Two upright steel plates under the frame of a small electric vehicle carry its front suspension arms. They are 4 mm thick and weak across their flat. This part ties them together on one side of the vehicle and leads fore-and-aft forces up to the frame.

- Plates: inner faces 126 mm apart, lower edge 132 above the road, upper edge 350.
- Frame rail above: underside 350 above the road, flat from 118 to 142 mm out from the vehicle's middle.
- Suspension pivots, running from plate to plate, 22 mm across: centres 110 out and 150 high, and 140 out and 288 high. The part passes inboard of both with at least 8 mm to spare.
- Load in a full stop: 2,200 N fore and aft at the lower pivot, and 1,000 N the other way at the upper one.
- Road spray and stones.
- 600 a year.

Shear between two plates is best carried by a third plate, so this is a flat rectangle of S355, laser-cut and welded in along its edges. It is 126 wide, to fill the gap, and 216.3 long.

It leans. The foot sits 86 mm out, 4 mm above the plates' lower edge, and the top meets the rail 120 out. That leads the force straight into the rail's flat, and keeps 10 mm from the lower pivot and 18 from the upper one.

The ends are cut square. Because the plate leans by 9°, its inner top corner rises 0.3 mm above the outer one, so I make it 0.4 mm shorter than the slant and it still goes in under the rail.

Two 70 mm holes lighten it. Beside a hole 56 mm of width remains: 2,200 / (56 × 2) = 20 MPa. At 2 mm the thickness is set by welding to 4 mm plate, not by stress.

The model, in build123d:

```python
"""Cradle web. Between the cradle plates, inside the wishbones; it takes braking and kerb forces up to a rail.
It lies flat here: x runs up the slant from the foot, y fore and aft, and z from the outer face toward the vehicle's middle."""

from build123d import *

RAIL_X = 130
RAIL_Z = 350
RAIL_W = 30
TUBE_R = 3
CRADLE_GAP = 126
CRADLE_LOW = 132
WEB_T, WEB_FOOT, WEB_HOLE = 2, (86, CRADLE_LOW + 4), 70  # thickness; outer edge of the foot, as (out from the vehicle's middle, above the road); diameter of the holes
Z = Vector(0, 0, 1)


def block(xs, ys, zs, mode=Mode.ADD):
    add(Solid.make_box(xs[1] - xs[0], ys[1] - ys[0], zs[1] - zs[0], Plane((xs[0], ys[0], zs[0]))), mode=mode)


def drill(d, spots, way=Z, depth=20):
    """Holes from each spot along way. A tapped hole is drawn at its thread's diameter."""
    add([Solid.make_cylinder(d / 2, depth, Plane(Vector(spot), z_dir=way)) for spot in spots], mode=Mode.SUBTRACT)


WEB_WAY = Vector(RAIL_X - RAIL_W / 2 + TUBE_R + WEB_T, 0, RAIL_Z) - Vector(WEB_FOOT[0], 0, WEB_FOOT[1])  # up its outer face, from the foot to the rail

with BuildPart() as web:
    block((0, WEB_WAY.length - 0.4), (-CRADLE_GAP / 2, CRADLE_GAP / 2), (0, WEB_T))
    drill(WEB_HOLE, [(WEB_WAY.length * share, 0) for share in (0.28, 0.72)])

result = web.part
```
